Each side door of a generator enclosure swings up and is held by a gas spring. This part carries the spring's upper pin on the inside of the door. The same part should serve the right door and the left one, where it is turned upside down.

Datum: the pin's axis, which runs along the door, parallel to its hinge.
- The door skin is 1.5 mm steel. Its inner face is 22 mm from the axis.
- The pin has a spigot 8 in diameter and 3 long, and a collar of 18. The spring's middle plane is 11 mm from the collar's seat.
- The spring pushes with 250 N, nearly along the door when it is shut, square to it about halfway up and at about 45° to it when it is raised.
- Room: 42 mm inward from the skin, 52 mm above and below the axis, and 45 mm along the door behind the collar's seat.
- Outdoors; 800 a year.

The bracket has to turn a push on an overhung pin into a load that thin door skin can bear. An angle does that: one leg carries the pin, the other spreads the force over the skin. It is laser-cut from 3 mm S235, folded once, welded to the door and powder coated.

The foot is 40 × 100 mm. The arm stands 34 mm in from the skin, so 12 mm of plate lies beyond the pin's axis and supports its 18 mm collar. The hole is 8.1 for the spigot and sits at mid-height; that symmetry lets one part fit both doors.

The spring acts 12.5 mm from the middle of the arm's thickness. If all its force were square to the door, the arm would bend with 250 × 12.5 = 3,100 N mm. The collar hands this moment to the middle of the arm, not to its whole height. If a strip no wider than the collar carried all of it, the section modulus would be 18 × 3² / 6 = 27 mm3 and the stress about 115 MPa, half of the 235 MPa at which S235 yields.

The part in build123d (millimetres):

```python
"""Stay bracket, as it sits in the right door.

The origin lies on the skin's inner face, level with the pin's axis and in the plane of the collar's seat.
x points out through the skin, y along the door toward the spring, z up. The pin's axis is at x = -22.
"""

import math
from build123d import *

UP = (0, 0, 1)
ADD = Mode.ADD
CUT = Mode.SUBTRACT
HALF = 340
PLATE_T = 3
STAY_HOLE = 8.1
STAY_HEAD = (318, 547)


def about(size, middle=0):
    return middle - size / 2, middle + size / 2


def rounded_wire(points, radii, closed):
    """Straight runs through the points, with an arc of the given radius at each."""
    points, turns = [Vector(p) for p in points], []
    for k, (p, r) in enumerate(zip(points, radii)):
        if r:
            a, b = (points[k - 1] - p).normalized(), (points[(k + 1) % len(points)] - p).normalized()
            half = math.radians(a.get_angle(b)) / 2
            turns.append((p + a * (r / math.tan(half)), p + (a + b).normalized() * (r / math.sin(half) - r), p + b * (r / math.tan(half))))
        else:
            turns.append((p,))
    edges = []
    for turn, following in zip(turns, turns[1:] + turns[:closed]):
        if len(turn) == 3:
            edges.append(Edge.make_three_point_arc(*turn))
        if (following[0] - turn[-1]).length > 1e-6:
            edges.append(Edge.make_line(turn[-1], following[0]))
    return Wire(edges)


def outline(*points):
    """A face through corners (u, v) or (u, v, radius)."""
    return Face(rounded_wire([p[:2] for p in points], [p[2] if len(p) > 2 else 0 for p in points], True))


def discs(d, *middles):
    return [Face(Wire.make_circle(d / 2, Plane((u, v, 0)))) for u, v in middles or [(0, 0)]]


def prism(axis, span, *faces, mode=ADD):
    """Extrudes a sketch over a span of an axis. The sketch's u and v are y, z for X; x, z for Y; x, y for Z."""
    low, high = sorted(span)
    plane = {"X": Plane.YZ.offset(low), "Y": Plane.XZ.offset(-high), "Z": Plane.XY.offset(low)}[axis]
    with BuildSketch(plane) as sketch:
        add(faces)
    extrude(sketch.sketch, amount=high - low, dir=plane.z_dir, mode=mode)


def fold(axis, span, points, t, r=None):
    """Folded sheet. One face runs through the points; the metal lies to its left, or to its right if t is negative. Inside radius r, or t."""
    r, points = r or abs(t), [Vector(p) for p in points]
    ways = [(b - a).normalized() for a, b in zip(points, points[1:])]
    near, far = [], []
    for p, a, b in zip(points, ways[:1] + ways, ways + ways[-1:]):
        q, turn = p + Vector(UP).cross(a + b) * (t / (1 + a.dot(b))), a.cross(b).Z * t
        radii = (0, 0) if abs(turn) < 1e-6 else (r + abs(t), r) if turn > 0 else (r, r + abs(t))
        near.append((p.X, p.Y, radii[0]))
        far.append((q.X, q.Y, radii[1]))
    prism(axis, span, outline(*near, *far[::-1]))


high, arm, foot = 100, 34, 40
with BuildPart() as bracket:
    fold("Z", about(high), [(-arm, 0), (0, 0), (0, -foot)], -PLATE_T)
    prism("Y", (-PLATE_T, 0), *discs(STAY_HOLE, (STAY_HEAD[0] - HALF, 0)), mode=CUT)

result = bracket.part
```
